A roller chain moves a loader's fork, and this lug links the chain's lower run to the fork's arm. Positions are measured outward from the chain's plane and down from the sprockets' centre. At the chain, the lug carries a welded yoke, 25 mm square, whose foot is 56.6 mm down. At the fork, it is screwed to a seat, 89 to 115 mm out, with M10 threads 102 mm out, 12 and 42 mm down; the fork's arm begins at 115 mm. Between them passes the arm of a second fork, from 35 to 85 mm out, with its underside 67 mm down. The chain pulls square to this plane, with 2 kN if a fork jams. The lug goes on after both forks are in. Eighty a year.

The second fork's arm blocks the straight way, so the lug has to dip under it. An L-shaped plate does this in one piece: an upright on the seat, a foot that runs inward below the passing arm with 4 mm of clearance, and a raised end for the yoke.

The chain bends the plate across its thickness, which therefore governs. It is 20 mm S355, laser-cut. The foot is 22 mm deep, and at the upright it sees 2 kN x 89 mm = 178 N m, or about 120 MPa, plus some twist. S355 leaves a good margin for that.

Two 10.5 mm holes take M10 screws, so the lug can be fitted after the forks have been slid in. The upright stops 1 mm short of the fork's arm and doesn't bind on it. Turned over, the same plate serves the chain at the other end.

The model, in build123d:

```python
"""Lower chain lug. From a seat on the right fork's arm, under the left fork's, to the yoke in the lower run; it is screwed on once the fork is in."""

import math
from collections import namedtuple
from build123d import *

DOWN = (0, 0, -1)
BOTH = (-1, 1)
Section = namedtuple("Section", "kind w h wall", defaults=(0, 0))
Bore = namedtuple("Bore", "at along d depth kind pitch sink", defaults=("plain", 0, 0))
ARM_TUBE = Section("box", 50, 80, 6)
THICK = 20
Guide = namedtuple("Guide", "w h pitch screw hole bore sunk block_w block_l height lift pattern tapped")
HG25 = Guide(23, 22, 60, 6, 7, 11, 9, 48, 84, 40, 5.5, 35, 8)
SEAT_STOCK = 0.5
RAIL_PAD, FORK_PAD, X_RACK_PAD, Z_RACK_PAD = (Section("rect", w, h - SEAT_STOCK) for w, h in ((50, 16), (30, 8), (40, 30), (30, 20)))
Roller = namedtuple("Roller", "pitch teeth links roller pin inner height tooth tip yoke lift")
CHAIN_08B = Roller(12.7, 19, 180, 8.5, 4.45, 11.3, 12, 7, 41, 25, 18)
HEAD_Z = 1516  # top of the frame
ARM_Y = {-1: 790, 1: 870}  # left and right fork, staggered so that the arms pass
FORK_RAIL_Z = HEAD_Z + SEAT_STOCK - HG25.height
ARM_TOP = FORK_RAIL_Z - FORK_PAD.h
ARM_Z = ARM_TOP - ARM_TUBE.h / 2
SHAFT_Z = 1456
FORK_CHAIN_Y = 730
LUG_SEAT_W = 26
LUG_SCREW = 15


def rect(x0, x1, y0, y1, r=0):
    with BuildSketch() as sketch:
        with Locations(((x0 + x1) / 2, (y0 + y1) / 2)):
            RectangleRounded(x1 - x0, y1 - y0, r) if r else Rectangle(x1 - x0, y1 - y0)
    return sketch.sketch


def poly(*corners):
    with BuildSketch() as sketch:
        Polygon(*corners, align=None)
    return sketch.sketch


def discs(d, centres=((0, 0),)):
    with BuildSketch() as sketch:
        with Locations(*centres):
            Circle(d / 2)
    return sketch.sketch


def layer(sketch, z0, z1, mode=Mode.ADD, plane=Plane.XY):
    extrude(plane.offset(z0) * sketch, z1 - z0, dir=plane.z_dir, mode=mode)


def block(x0, x1, y0, y1, z0, z1, mode=Mode.ADD):
    layer(rect(*sorted((x0, x1)), *sorted((y0, y1))), z0, z1, mode)


def drill(holes):
    cutters = [Solid.make_cylinder(h.d / 2, h.depth, Plane(h.at, z_dir=h.along)) for h in holes]
    cones = [Solid.make_cone(h.sink / 2, 0, h.sink / 2, Plane(h.at, z_dir=h.along)) for h in holes if h.sink]
    cones += [Solid.make_cone(h.d / 2, 0, 0.3 * h.d, Plane(h.at, z_dir=h.along).offset(h.depth)) for h in holes if h.kind == "blind"]
    for tools in (cutters, cones):
        if tools:
            add(tools, mode=Mode.SUBTRACT)


def through(t, d, centres, kind="plain", pitch=0):
    """Holes through a plate."""
    return [Bore((x, y, t), DOWN, d, t, kind, pitch) for x, y in centres]


def with_stock(builder, **stock):
    """The finished piece, with the stock and hole list that its programs are written from."""
    piece = builder.part
    piece.stock = stock
    return piece


def plate(outline, t, windows=(), holes=(), seats=(), pilot=0):
    """A flat piece on z = 0, with cut windows, drilled holes, ground seats (side, x0, x1, y0, y1) and a milled pilot bore."""
    with BuildPart() as flat:
        layer(outline, 0, t)
        for window in windows:
            layer(window, 0, t, Mode.SUBTRACT)
        blank = flat.part
        for side, *edges in seats:
            block(*edges, *((t - SEAT_STOCK, t) if side > 0 else (0, SEAT_STOCK)), Mode.SUBTRACT)
        if pilot:
            layer(discs(pilot), 0, t, Mode.SUBTRACT)
        drill(holes)
    return with_stock(flat, thickness=t, blank=blank, holes=list(holes), seats=seats, pilot=pilot)


def pitch_radius(chain):
    return chain.pitch / 2 / math.sin(math.pi / chain.teeth)


LUG_SCREWS = [(ARM_Y[1] - (ARM_TUBE.w + LUG_SEAT_W) / 2, ARM_Z + s * LUG_SCREW) for s in BOTH]  # y, z

arm, seat = ARM_Y[1] - ARM_TUBE.w / 2 - FORK_CHAIN_Y, -pitch_radius(CHAIN_08B) - CHAIN_08B.lift
under, inner = ARM_TOP - ARM_TUBE.h - SHAFT_Z - 4, arm - LUG_SEAT_W
outline = poly((-18, under - 22), (arm - 1, under - 22), (arm - 1, 0), (inner, 0), (inner, under), (28, under), (18, seat), (-18, seat))

result = plate(outline, THICK, holes=through(THICK, 10.5, [(y - FORK_CHAIN_Y, z - SHAFT_Z) for y, z in LUG_SCREWS]))
```
